Design the spring that stands a safety latch upright in the lever of an air tool. All distances are from the latch's pivot pin.
- Pin: 2.5 mm, swelling to 2.9 mm at most.
- Latch: 1.5 mm thick, in the middle of the pin. It is pushed at a notch 6.2 mm toward the grip and 1.6 mm behind the pin.
- Lever: carries the pin between two lugs, 17.6 mm apart inside. Its underside is 3.4 mm from the pin in the middle and about 2.4 mm near the lugs, and takes the reaction.
- Torque: about 30 N mm with the latch upright, so that a finger tips it with about 3 N.
- Travel: up to 82° from upright, at every start of the tool.
- The push must not twist the latch sideways.
- Dust and oil; 20,000 a year.

The latch sits in the middle of its pin, so one coil at its side would push it askew. I use two coils, one wound each way, joined by a bridge that lies in the latch's notch. Both sides then push equally.

The wire is 0.6 mm spring steel, with a mean coil diameter of 3.9 mm. That leaves 3.3 mm inside, clear of the swollen pin. Each coil has about 8.4 turns and a rate of 206,000 × 0.6⁴ / (64 × 3.9 × 8.4) = 12.7 N mm per radian. Wound up by 70° when fitted, the pair gives 31 N mm.

At the end of travel each coil carries 34 N mm, or about 1,600 MPa in the wire. That is high, so it needs hard-drawn wire and a life test.

The coils reach 7.5 mm to each side, inside the lugs. Straight 8 mm legs rest under the lever near its edges.

The model, in CadQuery:

```python
"""Latch spring, drawn as fitted with the latch upright. Free, each coil is unwound by 70°, to about 8.2 turns: make it to that shape."""

import math

import cadquery as cq

COIL_WIRE = 0.6
COIL_R = 1.95
COIL_TURNS = 8
COIL_PITCH = 0.65
COIL_LEG = 8
COIL_IN = 73
HOOK_LEG = 5.3
COIL_OUT = 212
HOOK_R = 0.8
HOOK_L = 1.8


def polar(radius, angle):
    return cq.Vector(radius * math.cos(math.radians(angle)), radius * math.sin(math.radians(angle)), 0)


HOOK_AT = polar(COIL_R, COIL_OUT - 90) + polar(HOOK_LEG + HOOK_R, COIL_OUT)


def latch_spring_path():
    """One half: from the leg under the lever, round the pin, to the middle of the bridge behind the latch's foot."""
    height = (COIL_TURNS + (COIL_OUT - COIL_IN) / 360) * COIL_PITCH
    helix = cq.Wire.makeHelix(COIL_PITCH, height, COIL_R, cq.Vector(0, 0, -HOOK_L / 2 - HOOK_R - height))
    coil = helix.rotate(cq.Vector(0, 0, 0), cq.Vector(0, 0, 1), COIL_IN - 90).Edges()[0]
    start, end = coil.startPoint(), coil.endPoint()
    leg_end = end + polar(HOOK_LEG, COIL_OUT)
    knee_end = HOOK_AT - cq.Vector(0, 0, HOOK_L / 2)
    return cq.Wire.assembleEdges(
        [
            cq.Edge.makeLine(start - polar(COIL_LEG, COIL_IN), start),
            coil,
            cq.Edge.makeLine(end, leg_end),
            cq.Edge.makeTangentArc(leg_end, polar(1, COIL_OUT), knee_end),
            cq.Edge.makeLine(knee_end, HOOK_AT),
        ]
    )


path = latch_spring_path()

result = (
    cq.Workplane(cq.Plane(origin=path.startPoint(), normal=path.tangentAt(0)))
    .circle(COIL_WIRE / 2)
    .sweep(path, isFrenet=True, transition="transformed")
    .mirror("XY", union=True)
)
```
